- A short member of a track frame, between the hub barrel on the drive axle and a strut that stands on the bottom beam.
- At the hub it sits in a 50.4 mm round socket, whose flat floor is 43 mm from the hub's centre. The socket points forward and 55° down.
- Its centreline meets the strut's 195 mm from the hub's centre, at a change of direction of 44.4°. The strut is round, 50 mm outside, and cut on the bisecting plane.
- Worst load: 15 kN of thrust between the hub's centre and the strut's foot, when the drive peaks in reverse. That line passes 61 mm from the corner.
- Outdoors, mud and stones; painted with the frame.
- 50 a year.

Both neighbours are round and 50 mm, so a straight piece of S355 tube does the job with two saw cuts. The hub end is cut square to stand on the socket's floor. The other end is mitred at 22.2°, half the change of direction, so that its oval matches the strut's and the weld has an even gap all round.

On the centreline the piece is 152 mm long: 195 less the 43 to the socket's floor.

The thrust passes 61 mm from the corner and bends it with about 920 N m. A 4 mm wall keeps this near 175 MPa with the compression included, half the yield, which leaves room for the notch effect of a weld at the corner. The mitre is symmetric, so one piece serves both sides of the robot.

The model, in CadQuery:

```python
"""Front leg. z runs along the tube from the socket's floor, 43 from the hub's centre; the strut turns off toward +x."""

import math
import cadquery as cq

TRACK_X = 611
BELT_T = 14
LUG_H = 27
AXLE_Y, AXLE_Z = 140, 424
ROLLER_D = 134
BEAM = 80
BEAM_DROP = 25
TUBE_D = 50
TUBE_WALL = 4
TUBE_X = 706
FRONT_LEG, FRONT_LEG_FALL, FRONT_LEG_Y = 195, 55, 290
SADDLE_T = 6
HUB_SOCKET = 43
ROLLER_Z = LUG_H + BELT_T + ROLLER_D / 2
BEAM_TOP = ROLLER_Z - BEAM_DROP + BEAM


def polar(r, angle):
    return r * math.cos(math.radians(angle)), r * math.sin(math.radians(angle))


HUB_CENTRE = cq.Vector(TUBE_X, AXLE_Y, AXLE_Z)
FRONT_WAY = cq.Vector(0, *polar(1, -FRONT_LEG_FALL))
FRONT_KNEE = HUB_CENTRE + FRONT_WAY * FRONT_LEG
STRUT_SEAT = cq.Vector(TRACK_X, FRONT_LEG_Y, BEAM_TOP + SADDLE_T)
STRUT_WAY = (STRUT_SEAT - FRONT_KNEE).normalized()
LEG_ANGLE = math.degrees(FRONT_WAY.getAngle(STRUT_WAY))


def leg_cuts():
    """Length and end plane (normal pointing out of the tube) of the front leg."""
    x, z = polar(1, 90 - LEG_ANGLE / 2)
    length = FRONT_LEG - HUB_SOCKET
    return length, cq.Plane(origin=(0, 0, length), xDir=(0, 1, 0), normal=(x, 0, z))


def mitred_tube(length, end):
    waste = cq.Workplane(end).rect(4 * TUBE_D, 4 * TUBE_D).extrude(2 * TUBE_D)
    return (
        cq.Workplane("XY")
        .circle(TUBE_D / 2)
        .circle(TUBE_D / 2 - TUBE_WALL)
        .extrude(length + TUBE_D)
        .cut(waste)
    )


def make_front_leg():
    return mitred_tube(*leg_cuts())


result = make_front_leg()
```
